Needed: 20 punches a year that press a bushing, 4 mm outside and 2 mm long, into a 4 mm bore with up to 982 N.

A 2 mm needle threads the bushing first. It runs through the punch and is carried by an 8 mm rod that follows it inside, down to 37 mm above the punch's end face. Needle and rod slide 15 mm at every stroke.

Taking the punch's end face as zero: the moving aluminium beam that holds the punch has its underside at 78.5 and is 20 thick, with a 14 mm bore, chamfered 0.5 mm, and an M5 set screw from the side. At the bottom of the stroke the punch reaches through a 4.1 mm hole, in a guide whose top is then at 15.5. The end face stops level with the mouth of the bore.

Every feature lies on one axis, so the punch is turned, from 42CrMo4.

The tip is 3.9 mm across, to pass the 4.1 mm hole, with a 2.1 mm bore for the needle. That ring has 8.5 mm² and carries 982/8.5 = 116 MPa. The slender part is kept to 17 mm, which puts the thicker neck 1.5 mm above the guide at the bottom of the stroke. From there the body widens from 10 mm to 14 and then to 18 mm.

An 8.2 mm bore runs 76 mm down from the top for the rod, and ends in a cone that leads the needle into its hole. The 18 mm shoulder bears under the beam on 78 mm² outside the bore's chamfer, about 13 MPa on the aluminium. The thrust therefore never reaches the set screw, which only keeps the 14 mm shank from dropping out.

The part in CadQuery (millimetres):

```python
"""Bushing punch, upright as it works. Its end face, the brief's zero, lies at z = 37.5; z = 0 is the machine's table top."""

from math import radians, tan
import cadquery as cq

PLAY = 0.06  # running clearance, taken off the slide or shaft
LEAD_IN = 0.5
COVER_T = 0.5
FLOOR_H = 20
BEAM_T = 20
LOWER_H = 116
LOWERED = 8
BUSHING_STROKE = 25  # the beam's whole stroke, down to its stop
SLEEVE = dict(shank=14, d=18, neck=10, tip=3.9, tip_l=17, bore=8.2, bore_deep=76, needle=2.1)
SLEEVE_TIP = FLOOR_H + COVER_T + BUSHING_STROKE - LOWERED


def turned(outline):
    """An outline of (r, z), revolved about z."""
    return cq.Workplane("XZ").polyline(outline).close().revolve(360, (0, 0), (0, 1))


s, top, tip = SLEEVE, LOWER_H + BEAM_T, SLEEVE_TIP
shank, neck, floor = (s["shank"] - PLAY / 2) / 2, tip + s["tip_l"], top - s["bore_deep"]
punch = turned([
    (s["needle"] / 2, tip), (s["tip"] / 2, tip), (s["tip"] / 2, neck), (s["neck"] / 2, neck),
    (s["d"] / 2 - 2, neck + 6), (s["d"] / 2 - 2, neck + 14),
    (s["d"] / 2, neck + 16), (s["d"] / 2, LOWER_H),
    (shank, LOWER_H), (shank, top - LEAD_IN), (shank - LEAD_IN, top),
    (s["bore"] / 2 + LEAD_IN, top), (s["bore"] / 2, top - LEAD_IN),
    (s["bore"] / 2, floor),
    (s["needle"] / 2, floor - (s["bore"] - s["needle"]) / 2 * tan(radians(20))),
])

result = punch
```
